The middle of a patrol robot's top deck closes the tub and carries a pedestal with the camera head, about 20 kg in all. Positions are from the robot's centre, x rearward.
- Deck width 380 mm. It rests on two side rails whose tops slope at 35 degrees, from 7 to 27 mm inside that width.
- Each rail has M5 threads at x = -140, 0 and 140, 14 mm inside the width.
- The end decks' edges are at x = -172.5 and 184.5; sponge strips seal the joints.
- Pedestal, centred at x = 29: four posts on 260 x 268 mm, with M5 screws from below.
- A computer tray needs M4 threads at (-110, ±111), (110, -111), (-12, 111) and (123, -24) from the pedestal's centre.
- A relay stands up through the deck at x = 24 to 124, y = -9 to 36. A hand must reach fuses at x = 34 to 114, out to y = 93.
- IP54; 120 a year.

Twenty kilograms on four posts is about 50 N each. A post stands 29 mm inboard of its rail, so even a strip only 20 mm wide would see 50 x 29 / 30 = 48 MPa in 3 mm sheet. 5052-H32 yields near 190 MPa, so 3 mm needs no ribs.

Four bends shape the sheet: a flat top, a 35 degree bevel that lies on each rail, and a short lip that sheds water past the joint. The deck is 349 mm long, which leaves 4 mm at each end for the sponge strips.

The opening under the pedestal is 228 x 192 mm with 20 mm corners. It passes the relay and reaches 3 mm beyond the outermost fuse, and it still leaves full sheet under all four posts. The tray's M4 threads are pressed-in nuts in 5.4 mm holes, since nobody can hold a loose nut below once the deck is down.

CAD program (OpenSCAD, mm):

```openscad
// Mid deck. x = 0 is the deck's own middle, 6 mm rearward of the robot's centre, and z = 0 is its top.

$fn = 96;
eps = 0.01;

PLATE = 3;
PLATE_R = 4;
SHEET = 2;
GASKET_GAP = 1;
CLEAR_M5 = 5.5;
CLINCH_M4 = 5.4;  // shank
DECK_W = 380;
DECK_BEVEL = 30;
DECK_SLOPE = 35;
DECK_DROP = 33;
DECK_JOINTS = [-172, 184];
DECK_SCREW_INSET = 14;
MID_SCREWS = [-140, 0, 140];
JOINT_GAP = 4;
DECK_OPENING = [228, 192];  // under the pedestal: the safety relay stands up through it, and a hand reaches the fuses
PAN_X = 29;
PEDESTAL_L = 286;
PEDESTAL_W = 294;
POST = 20;
POSTS = [PEDESTAL_L - 2 * PLATE - POST, PEDESTAL_W - 2 * (SHEET + GASKET_GAP) - POST];
PC_TRAY_SCREWS = [[-110, -111], [110, -111], [-110, 111], [-12, 111]];
PC_TRAY_POST = [123, -24];

MID_DECK_X = (DECK_JOINTS[0] + DECK_JOINTS[1]) / 2;
MID_DECK_L = DECK_JOINTS[1] - DECK_JOINTS[0] + 1 - 2 * JOINT_GAP;

// The four corners of a rectangle.
function grid(size) = [for (i = [-1, 1], j = [-1, 1]) [i * size[0] / 2, j * size[1] / 2]];

function bevel_z(inset) = (inset - DECK_BEVEL) * tan(DECK_SLOPE);

// Holes down through the plate from z = 0.
module holes(d, at = [[0, 0]]) {
    for (p = at)
        translate([p[0], p[1], -PLATE - eps])
            cylinder(d = d, h = PLATE + 2 * eps);
}

// The deck's section, filled, at a depth below its skin. It runs on below the lips.
module deck_section(depth) {
    r = PLATE_R + PLATE;
    low = -2 * DECK_DROP;
    offset(r = r - depth)
        offset(delta = -r)
            polygon([
                [-DECK_W / 2, low],
                [DECK_W / 2, low],
                [DECK_W / 2, bevel_z(0)],
                [DECK_W / 2 - DECK_BEVEL, 0],
                [-DECK_W / 2 + DECK_BEVEL, 0],
                [-DECK_W / 2, bevel_z(0)]
            ]);
}

// A sheet bent to the deck's section.
module deck_arch(length) {
    rotate([90, 0, 90])
        linear_extrude(length, center = true)
            intersection() {
                difference() {
                    deck_section(0);
                    deck_section(PLATE);
                }
                translate([-DECK_W / 2 - 1, -DECK_DROP])
                    square([DECK_W + 2, DECK_DROP + 1]);
            }
}

difference() {
    deck_arch(MID_DECK_L);

    // screws through the bevels
    for (turn = [0, 180])
        translate([-MID_DECK_X, 0, 0])
            rotate([0, 0, turn])
                translate([0, DECK_W / 2 - DECK_SCREW_INSET, bevel_z(DECK_SCREW_INSET)])
                    rotate([-DECK_SLOPE, 0, 0])
                        holes(CLEAR_M5, [for (x = MID_SCREWS) [x, 0]]);

    // pedestal
    translate([PAN_X - MID_DECK_X, 0, 0]) {
        holes(CLEAR_M5, grid(POSTS));
        holes(CLINCH_M4, concat(PC_TRAY_SCREWS, [PC_TRAY_POST]));
        translate([0, 0, -PLATE - eps])
            linear_extrude(PLATE + 2 * eps)
                offset(r = 20)
                    offset(delta = -20)
                        square(DECK_OPENING, center = true);
    }
}
```
